Lower half of a toy's gearbox. It holds motor and gears, and rests on a drive disc that swivels beneath it.

From the swivel axis at the tray's underside (x sideways, y rearward, z up):

- Disc: a greased collar, 22 mm in mean diameter, bears on the underside with two crowns only, at y ±11 when the disc runs straight ahead, so that it can rock 1.5 degrees each way; a 6 mm hub rises to z 4.8. The disc is 40 mm across, and turns in a well whose rim, 42.2 to 44.6 mm across, meets the underside at z 0.
- Output gear on the axis, from z 5.
- Two 2 x 20 mm gear pins, feet at z 1.6: at y 10.2 for a gear from z 6.8, and at y 20.2 for a gear from z 10.2.
- Motor: axis along x at y 20.2, z 17.4; front face at x 15.3; 25 long, 20.1 across, 15.1 over its flats (top and bottom); nose 6.15 and tail 9.9 mm.
- Two 5 mm posts below, at x ±27, y 0, tips at z 0, for screws from above.
- Lid: meets at z 17.4, screws at (-15.2, 0) and (22, 36.4).
- Load: a push on the toy puts 73 N between collar and posts.
- 60,000 a year.

Most of this part is location, but the push decides its ribs. Each post takes 36.5 N with a lever of up to 27 mm to the axis: 985 N mm. Two ribs on each side, 15.5 mm high and 1.4 mm thick at the foot, tie the screw sleeve to the box. Alone they would see about 10 MPa, low for ABS.

Moulding in ABS puts deck, walls, pin bosses and bearing sleeve in one piece, so the lower seats of pins and hub come from one mould. All of it stands on the upper side and draws upward, except two sockets, 1.2 mm deep, that locate on the posts below, and the flare at the foot of the hub's bore.

The deck is a 1.6 mm plate that covers the disc, flat underneath for the collar. A sleeve of 6.2 to 6.3 mm bore guides the hub, and opens wider at its foot. The pins' bores narrow to 2.02 mm at the floor, where they locate. Half bores at the split seat the motor's nose and tail, and two ribs carry its lower flat.

CAD program (build123d, mm):

```python
"""Gearbox tray. The brief's datum, the swivel axis at the underside, lies at y -13, z 22.8 here."""

import math
from build123d import *

WALL = 1.6
DRAFT = 0.6  # degrees
SLOPE = math.tan(math.radians(DRAFT))
PILOT_D, CLEAR_D, WELL_D = 1.9, 2.6, 5
BOSS_D, TUBE_D, SPIGOT = 5, 7.6, 1.2
SHAFT_D = 2
SWIVEL_Y = -13
DISC_R = 20
HUB_D = 6
HUB_TOP = 27.6
DECK_Z = 22.8  # the gearbox's underside, which rests on the disc's collar
DECK_SCREWS = [(s * 27, SWIVEL_Y) for s in (-1, 1)]
RIB_T = 1.4
DECK_RIB_H = 15.5
DECK_RIB_ANGLE, DECK_RIB_L = 23, 22  # the front ribs run into the box's nose, which lies over the front crown of the collar
LID_SCREWS = [(-15.2, SWIVEL_Y), (22, 23.4)]
FINE = 0.5
COARSE = 0.6
MOTOR_TEETH = 8
PINION_TEETH = 10
SPUR_TEETH = 30
OUTPUT_TEETH = 24
SPUR_Y = SWIVEL_Y + COARSE * (PINION_TEETH + OUTPUT_TEETH) / 2
CROWN_Y = SPUR_Y + FINE * (PINION_TEETH + SPUR_TEETH) / 2
CROWN_WEB = 1.2
CROWN_ROOT = 1.4
SPUR_Z = (29.6, 33.4, 35.9)
CROWN_Z = (33, 36.3, 40)
MOTOR_Z = CROWN_Z[1] + CROWN_WEB + FINE * (CROWN_ROOT + MOTOR_TEETH / 2)
MOTOR_X = 15.3
MOTOR_L = 25
MOTOR_D = 20.1
MOTOR_FLAT = 15.1
MOTOR_NOSE = (6.15, 1.7)
MOTOR_TAIL = (9.9, 2.3)
FLOOR_RIB_H = 4.8
GEAR_ROOM, LID_TOP = 9.2, MOTOR_Z + MOTOR_FLAT / 2 + 0.05 + WALL


def both(points):
    """A symmetric outline from its +x side, listed upward."""
    return points + [(-p[0], *p[1:]) for p in reversed(points)]


def turned(profile, axis=Plane.XY, smooth=False):
    """A profile of (radius, height) points, closed along its axis and revolved."""
    ends = [(0, p[1]) for p in (profile[-1], profile[0]) if p[0]]
    with BuildPart() as part:
        with BuildSketch(Plane.XZ):
            with BuildLine():
                (Spline if smooth else Polyline)(*profile)
                Polyline(profile[-1], *ends, profile[0])
            make_face()
        revolve(axis=Axis.Z)
    return axis.location * part.solid()


def boss(at, length, d=BOSS_D):
    """The boss that a screw cuts into, with a lead-in on its tip and on its pilot hole."""
    pilot = PILOT_D / 2
    hole = turned([(pilot - SLOPE * (length - 0.5), -length), (pilot, -0.5), (pilot + 0.3, 0)], at)
    return turned([(d / 2 + SLOPE * length, -length), (d / 2, -0.3), (d / 2 - 0.3, 0)], at) - hole


def tube(at, length, d=TUBE_D):
    """The tube that carries a screw's head, and locates on the boss."""
    return turned([(d / 2, -SPIGOT), (d / 2 + SLOPE * (length + SPIGOT), length)], at)


def well(at, length, d=BOSS_D):
    """The tube's socket, clearance hole and well."""
    socket, clear, head = d / 2 + 0.1, CLEAR_D / 2, WELL_D / 2
    return turned([(socket + 0.2, -SPIGOT), (socket, 0.3 - SPIGOT), (socket, 0), (clear, 0), (clear, WALL), (head, WALL), (head + SLOPE * length, length)], at)


def gearbox_plan(grow=0):
    """The gears' room along y, and the motor's room across its end."""
    side, half = GEAR_ROOM + grow, MOTOR_D / 2 + 0.3 + grow
    end, nose = MOTOR_X + MOTOR_L + 0.25 + grow, SWIVEL_Y - side
    with BuildSketch() as plan:
        Polygon((-side, nose), (side, nose), (side, CROWN_Y - half), (end, CROWN_Y - half), (end, CROWN_Y + half), (-side, CROWN_Y + half), align=None)
        fillet(plan.vertices().group_by(Axis.X)[0] + plan.vertices().group_by(Axis.Y)[0].group_by(Axis.X)[-1], 6 + grow)
    return plan.face()


def motor_seats():
    """The bores for the nose and the tail of a size 130 motor."""
    nose, tail = MOTOR_NOSE[0] / 2 + 0.05, MOTOR_TAIL[0] / 2 + 0.05
    return turned([(nose, -2), (nose, 0), (tail, 0), (tail, MOTOR_L + 4)], Plane((MOTOR_X, CROWN_Y, MOTOR_Z), z_dir=(1, 0, 0)))


def gearbox_shell(way):
    """The wall of the gearbox's lower (-1) or upper (1) half, with the seats of the motor's nose and tail."""
    split = Pos(0, 0, MOTOR_Z)
    depth = LID_TOP - MOTOR_Z if way > 0 else MOTOR_Z - DECK_Z
    floor = MOTOR_Z + way * (depth - WALL)
    with BuildPart() as part:
        extrude(split * gearbox_plan(1.4), depth, dir=(0, 0, way), taper=way * DRAFT)
        extrude(split * gearbox_plan(), depth - WALL, dir=(0, 0, way), taper=DRAFT, mode=Mode.SUBTRACT)
        with BuildSketch(Plane((MOTOR_X - 0.85, CROWN_Y, floor))):
            Rectangle(1.5, MOTOR_D + 1.4)
        extrude(amount=depth - WALL, dir=(0, 0, -way), taper=DRAFT)
        add(motor_seats(), mode=Mode.SUBTRACT)
    return part.part


def pin_boss(y, foot, tip):
    """A boss from a floor to a tip. Its drafted bore locates a pin at the floor."""
    at, length = Plane((0, y, tip), z_dir=(0, 0, tip - foot)), abs(tip - foot)
    mouth = SHAFT_D / 2 + 0.01 + SLOPE * length
    return turned([(2.2 + SLOPE * length, -length), (2.2, 0)], at) - turned([(SHAFT_D / 2 + 0.01, -length), (mouth, -0.4), (mouth + 0.3, 0)], at)


def lug_toward_box(x, y):
    """From a lid screw to the nearest point of the gearbox's wall."""
    return ((x, y), (-GEAR_ROOM - 0.9, y)) if x < 0 else ((x, y), (x, CROWN_Y + MOTOR_D / 2 + 1.2))


floor = DECK_Z + WALL
with BuildPart() as part:
    add(gearbox_shell(-1))
    with BuildSketch(Plane.XY.offset(DECK_Z)):
        deck, ear, reach = DISC_R + 2.3, TUBE_D / 2 + 0.5, DECK_SCREWS[1][0]
        touch = Vector(1, 0).rotate(Axis.Z, math.degrees(math.acos((deck - ear) / reach)))
        flank = [(ear * touch.X + reach, ear * touch.Y), (deck * touch.X, deck * touch.Y)]
        with Locations((0, SWIVEL_Y)):
            Circle(deck)
            Polygon(*both([(x, -y) for x, y in reversed(flank)] + flank), align=None)
        with Locations(*DECK_SCREWS):
            Circle(ear)
        with Locations((LID_SCREWS[1][0], LID_SCREWS[1][1] - 2)):
            SlotOverall(11, 7, rotation=90)
    extrude(amount=WALL)
    # a sleeve round each of the deck's screws, tied to the box by two ribs
    with BuildSketch(Plane.XY.offset(floor)):
        with Locations(*DECK_SCREWS):
            Circle(TUBE_D / 2 + 0.2)
        beside = WELL_D / 2 + 0.3
        with Locations((0, SWIVEL_Y + beside + RIB_T / 2)), GridLocations(2 * reach - 4.2, 0, 2, 1):
            Rectangle(4.2, WELL_D + 0.3, align=(Align.CENTER, Align.MAX))
        with Locations((0, SWIVEL_Y + beside)), GridLocations(reach + GEAR_ROOM + 0.7, 0, 2, 1):
            Rectangle(reach - GEAR_ROOM - 0.7, RIB_T)
        for side in (-1, 1):
            with Locations(Location((side * reach, SWIVEL_Y), side * DECK_RIB_ANGLE)), Locations((-side * (beside + DECK_RIB_L / 2), 0)):
                Rectangle(DECK_RIB_L, RIB_T)
        add(gearbox_plan(0.5), mode=Mode.SUBTRACT)
    extrude(amount=DECK_RIB_H, taper=DRAFT)
    for x, y in DECK_SCREWS:
        add(tube(Plane((x, y, DECK_Z)), 0.1))
        add(well(Plane((x, y, DECK_Z)), WALL + DECK_RIB_H + 1), mode=Mode.SUBTRACT)
    for x, y in LID_SCREWS:
        start, end = map(Vector, lug_toward_box(x, y))
        add(boss(Plane((x, y, MOTOR_Z + SPIGOT)), MOTOR_Z + SPIGOT - floor))
        start += (end - start).normalized() * 1.8
        with BuildSketch(Plane((start + end) / 2 + Vector(0, 0, floor), x_dir=end - start)):
            Rectangle((end - start).length, 1.4)
        extrude(amount=MOTOR_Z - floor - 1, taper=DRAFT)
    # the sleeve for the disc's hub, a rib over the collar's track, the bosses of the two pins, and the ribs under the motor
    swivel = Plane((0, SWIVEL_Y, 0))
    add(turned([(HUB_D / 2 + 1.7, floor), (HUB_D / 2 + 1.6, HUB_TOP - 0.1)], swivel))
    add(turned([(HUB_D / 2 + 0.5, DECK_Z), (HUB_D / 2 + 0.1, DECK_Z + 0.4), (HUB_D / 2 + 0.15, HUB_TOP)], swivel), mode=Mode.SUBTRACT)
    with BuildSketch(Plane((0, SPUR_Y, floor))):
        with GridLocations(GEAR_ROOM + 2, 0, 2, 1):
            Rectangle(GEAR_ROOM - 1, RIB_T)
    extrude(amount=FLOOR_RIB_H, taper=DRAFT)
    add([pin_boss(SPUR_Y, floor, SPUR_Z[0] - 0.05), pin_boss(CROWN_Y, floor, CROWN_Z[0] - 0.05)])
    with BuildSketch(Plane((MOTOR_X + MOTOR_L / 2, CROWN_Y, floor))):
        with GridLocations(14, 0, 2, 1):
            Rectangle(1.2, MOTOR_D + 1.4)
    extrude(amount=MOTOR_Z - MOTOR_FLAT / 2 - 0.05 - floor, taper=DRAFT)

result = part.part
```
